- Central tube of a unicycle pedal: it spaces and lines up the two bearing cups and covers the spindle between them.
- Each cup has a 14.8 mm socket, 4 mm deep. The socket floors are 80 mm apart. The tube must fit tightly in both and reach both floors.
- The pedal's rods clamp the cups against its ends.
- The spindle inside is 12 mm thick at most, and the pedal turns on it.
- Rubber tread blocks either side leave a space 29 mm wide.
- Worst load: a 1,000 N foot or knock at mid-length.
- Rain and road grit reach the outside.
- 40,000 a year, at low cost.

A stock tube of 15 mm outside diameter with a 1 mm wall suits both neighbours. Its 13 mm bore clears the spindle by 0.5 mm all round, and its outside is only slightly larger than the sockets.

Supported at its ends, the tube sees 1,000 N x 80 mm / 4 = 20 Nm. With a section modulus of 144 mm³ that is 139 MPa, so mild steel S235 is enough.

It is sawn and faced to 80 mm, because this length sets the distance between the cups. Each end is turned to 14.86 mm, a press fit of 0.06 mm. The turned seat is 4.5 mm long, slightly more than the socket's depth, and has a tapered lead-in to start it straight. After tumbling, the tube is zinc plated against rain.

The model, in FreeCAD:

```python
"""Barrel."""

import FreeCAD as App
import Part
from FreeCAD import Vector

BLOCK_L = 90
BARREL_D, BARREL_WALL = 15, 1
SOCKET = 4
SOCKET_D = 14.8
INNER_CUP_L = 12
OUTER_CUP_L = 6
BARREL_GRIP = 0.06
BARREL_L = BLOCK_L - INNER_CUP_L - OUTER_CUP_L + 2 * SOCKET


def turned(*outline):
    """A solid about z from its (radius, z) outline."""
    points = [Vector(r, 0, z) for r, z in outline]
    face = Part.Face(Part.makePolygon(points + points[:1]))
    return face.revolve(Vector(0, 0, 0), Vector(0, 0, 1), 360)


BARREL_SEAT_R = (SOCKET_D + BARREL_GRIP) / 2
BARREL_END = [(BARREL_SEAT_R - 0.3, 0), (BARREL_SEAT_R, 0.8), (BARREL_SEAT_R, SOCKET + 0.5), (BARREL_D / 2, SOCKET + 1)]

barrel = turned(
    (0, 0), *BARREL_END, *[(r, BARREL_L - z) for r, z in BARREL_END[::-1]], (0, BARREL_L)
).cut(Part.makeCylinder(BARREL_D / 2 - BARREL_WALL, BARREL_L))

result = barrel
Part.show(result)
```
